A plastic machine cover must stay on when its latches are opened, and lift off without tools. Pegs on the fixed cover do this: two on top carry the loose cover by its holes, and its rim shuts against two below.

Datum: the fixed cover's outer surface.
- Fixed cover: 4.5 mm plastic with a 5.5 mm hole; an M5 × 12 button-head screw comes from inside.
- Loose cover: 4.5 mm plastic with a 10 mm hole. Its inner face leans 13° to the datum: it should rest 4.8 mm above it at 7 mm from the peg's middle, toward the fixed cover's rim, and is then 6.4 mm above it at the middle.
- The loose cover weighs about 14 kg. The top pegs stand nearly upright under its top wall, so each takes 70 N downward, and less than that sideways.
- It is swung on by one person who can't see the pegs.
- Damp, acid barn air.

1,200 are needed a year.

A round piece with one thread, 1,200 times a year, is bar work for a lathe. It is turned and parted off, then tapped from its foot. Stainless 304 needs no coating, which the cover would soon scrape off.

The foot is a collar of 14 mm, 4.8 mm high. It spreads the screw's clamping on the plastic and sets the distance between the two covers. Above it stands an 8 mm pin, which leaves 1 mm of play all round in the 10 mm hole. The last 3 mm taper to 4 mm across, so the hole finds the pin without being seen.

The whole peg is 15 mm long. The M5 thread is 9 mm deep and the screw uses 7.5 mm of it. The collar carries the 70 N. Even if all of it came sideways at the top of the pin's straight part, 7.2 mm above the collar, the hollow pin would see only about 12 MPa.

CAD program (CadQuery, mm):

```python
"""Cover peg."""

import cadquery as cq

PITCH = {3: 0.5, 4: 0.7, 5: 0.8, 6: 1, 8: 1.25, 10: 1.5, 12: 1.75, 16: 2, 20: 2.5}


def tapped_end(body, z, way, d, depth, pitch=None):
    """A blind tapped hole in the end of a bar, with the drill's run-on."""
    pitch = pitch or PITCH[d]
    end = cq.Workplane("XY", origin=(0, 0, z))
    thread = end.circle(d / 2).extrude(-way * depth)
    drill = end.circle((d - pitch) / 2).extrude(-way * (depth + 3 * pitch))
    return body.cut(thread).cut(drill)


def spun(profile):
    """A turned piece from its (radius, z) corners."""
    return cq.Workplane("XZ").polyline(profile).close().revolve(360, (0, 0, 0), (0, 1, 0))


PEG = (8, 15)
PEG_COLLAR = (14, 4.8)
PEG_TAP = 9
PEG_PROFILE = [
    (0, 0),
    (PEG_COLLAR[0] / 2, 0),
    (PEG_COLLAR[0] / 2, PEG_COLLAR[1]),
    (PEG[0] / 2, PEG_COLLAR[1]),
    (PEG[0] / 2, PEG[1] - 3),
    (PEG[0] / 2 - 2, PEG[1]),
    (0, PEG[1]),
]

peg = spun(PEG_PROFILE)
peg = tapped_end(peg, 0, -1, 5, PEG_TAP)

result = peg
```
